One pin is to carry the index and middle fingers of a prosthetic hand, and a wearer should be able to take it out at home.

Measure inward from the shoulder in the palm's side on which the pin's head will sit. The bore is 5.2 mm. It passes a prong from 0 to 2.5, the index slot to 9.1, a middle prong to 18.5, the second slot to 25.1 and a last prong to 26.95. Behind that is a pocket 2.35 long and 5.8 high, with 3.2 mm of room behind the axis and an open front. Outside the shoulder there is a recess 6.8 from front to back, 5.4 high and 1.6 deep, so nothing needs to stand out.

In each slot a finger's web, 6 mm wide, turns through 90° and pulls on the pin with up to 165 N. The pin itself must not turn. There is no access to its far end along the axis.

With no access behind, the far end has to hold itself, so this is a snap pin 30.6 mm long. It is PETG, printed solid and lying on a narrow flat, so its prongs flex along the layers.

The shank is 4.9 mm, which gives 0.3 mm of play. A head of 6.5 mm width keys into the recess and stops it turning. The barbs stand 0.35 mm a side beyond the bore and catch behind the last prong with 0.15 mm of end play.

The split weakens the end that carries half of one finger's load. I make it no wider than the barbs need: 1.1 mm at the tip and 0.5 mm at the root, 9.5 mm long, so that it ends inside the second web. Where web meets prong about 14 mm² is left, and 82 N gives 6 MPa of shear. Bending comes on top.

A 1.8 mm hole in the head takes a tapping screw to draw the pin, and a ramp behind the barbs lets them close.

The part in FreeCAD (millimetres):

```python
"""Long pin."""

import math
import FreeCAD as App
import Part
from FreeCAD import Vector

LONG_PIN = (5.2, 30.6)
PIN_PLAY = 0.3
PIN_FOOT = 0.6
PIN_HEAD_T = 1.5
PIN_WING = 0.8
BARB = 0.35
BARB_L = 2
BARB_LAND = 0.5
BARB_RAMP = 0.25
DIGIT_SPLIT = (1.1, 0.5, 9.5)
DRAW_HOLE = 1.8  # in the head, a quarter of the pin deep: a 2.2 mm tapping screw goes in and draws the pin


def rod(a, b, d):
    a, b = Vector(*a), Vector(*b)
    return Part.makeCylinder(d / 2, (b - a).Length, a, b - a)


def ellipse(x, ry, rz):
    """Across x, wider in y than in z, with its seam at the top, where the slit runs."""
    curve = Part.Ellipse(Vector(x, ry, 0), Vector(x, 0, rz), Vector(x, 0, 0))
    return Part.Wire([curve.toShape(math.pi / 2, 5 * math.pi / 2)])


def snap_pin(hole, length, slit):
    """Along x: a keyed head at +x, a split and barbed end at -x, and a flat to lie on when printed.

    x = 0 is the middle of its length. The palm's shoulder lies at x = length / 2 - PIN_HEAD_T (13.8), inward is -x, and y runs from front to back.
    """
    r, (mouth, root, deep) = (hole - PIN_PLAY) / 2, slit
    end = length / 2
    shank = rod((BARB_L - end, 0, 0), (end - PIN_HEAD_T, 0, 0), 2 * r)
    head = Part.makeBox(PIN_HEAD_T, 2 * (r + PIN_WING), 2 * r + 0.2,
                        Vector(end - PIN_HEAD_T, -r - PIN_WING, -r - 0.1))

    neck, barb, nose = (r - 0.02, r - 0.05), (hole / 2 + BARB, r - 0.05), (r - 0.15, r - 0.3)
    sections = [ellipse(x - end, *radii) for x, radii in (
        (BARB_L, neck), (BARB_L - BARB_RAMP, barb), (BARB_L - BARB_RAMP - BARB_LAND, barb), (0, nose))]
    tip = Part.makeLoft(sections, True, True)
    pin = shank.multiFuse([head, tip]).removeSplitter()

    x = deep - root / 2 - end
    a, b = Vector(x, -root / 2, -hole), Vector(x, root / 2, -hole)
    sides = Part.makePolygon([b, Vector(-end, mouth / 2, -hole), Vector(-end, -mouth / 2, -hole), a])
    bottom = Part.Arc(a, Vector(x + root / 2, 0, -hole), b).toShape()
    gap = Part.Face(Part.Wire(sides.Edges + [bottom])).extrude(Vector(0, 0, 2 * hole))
    pin = pin.cut(gap)

    pin = pin.cut(rod((length / 4, 0, 0), (end, 0, 0), DRAW_HOLE))

    flat = -math.sqrt(r ** 2 - (mouth / 2 + PIN_FOOT) ** 2)
    return pin.cut(Part.makeBox(length + 2, 2 * hole, hole, Vector(-end - 1, -hole, flat - hole)))


result = snap_pin(*LONG_PIN, DIGIT_SPLIT)
Part.show(result)
```
